Two aluminium rails of a portable robot's frame butt end to end, and this part keeps their faces in line from within a slot. The slot's mouth is 6.2 mm wide with lips 1.6 mm thick. Behind them it is 11 mm wide down to 3.3 mm from the face, then narrows at 45 degrees to a floor 6.1 mm deep. Other bars under the rails take the lengthwise pull, so this one resists sideways and twisting shifts only. Crews part the joint on site with a hex key, reaching it only through the slot's mouth. The robot works outdoors; 1,200 pieces are needed a year.

Access is only through the slot's mouth, so the bar has to clamp itself. I make it a T: a flange 10 mm wide and 3.3 mm thick behind the lips, and a nose 5.9 mm wide that rises 1.2 mm between them. The nose guides both rails sideways with 0.15 mm of play a side and stays 0.4 mm below the face.

Four M5 set screws, 15 and 35 mm either side of the joint, press on the slot's floor and pull the flange up against the lips. The nose also lengthens the thread to 4.5 mm. In so short a thread that is tightened again and again I want steel, so the bar is C45, zinc plated against rust.

At 100 mm long it puts 50 mm in each rail. The flange's lower edges are bevelled 1.3 mm to clear the slot's sloping sides. It is milled from bright flat stock.

The part in build123d (millimetres):

```python
"""Splice bar. x runs along the slot from the joint, z out of the slot; z = 0 is the top of the flange, which bears on the lips 1.6 mm below the rail's face."""

from build123d import *

SPLICE_L, SPLICE_W, SPLICE_T, SPLICE_NOSE, SPLICE_RISE, SPLICE_BEVEL = 100, 10, 3.3, 5.9, 1.2, 1.3
SPLICE_SCREWS = (-35, -15, 15, 35)
length = SPLICE_L
screws = SPLICE_SCREWS
rise = SPLICE_RISE
nose = SPLICE_NOSE
bevel = SPLICE_BEVEL

half = [(SPLICE_W / 2 - bevel, -SPLICE_T), (SPLICE_W / 2, bevel - SPLICE_T), (SPLICE_W / 2, 0), (nose / 2, 0), (nose / 2, rise)]
with BuildPart() as bar:
    with BuildSketch(Plane.YZ):
        Polygon(*half, *[(-u, v) for u, v in half[::-1]], align=None)
    extrude(amount=length / 2, both=True)
    with Locations(*[(x, 0, rise) for x in screws]):
        Hole(2.5)

result = bar.part
```
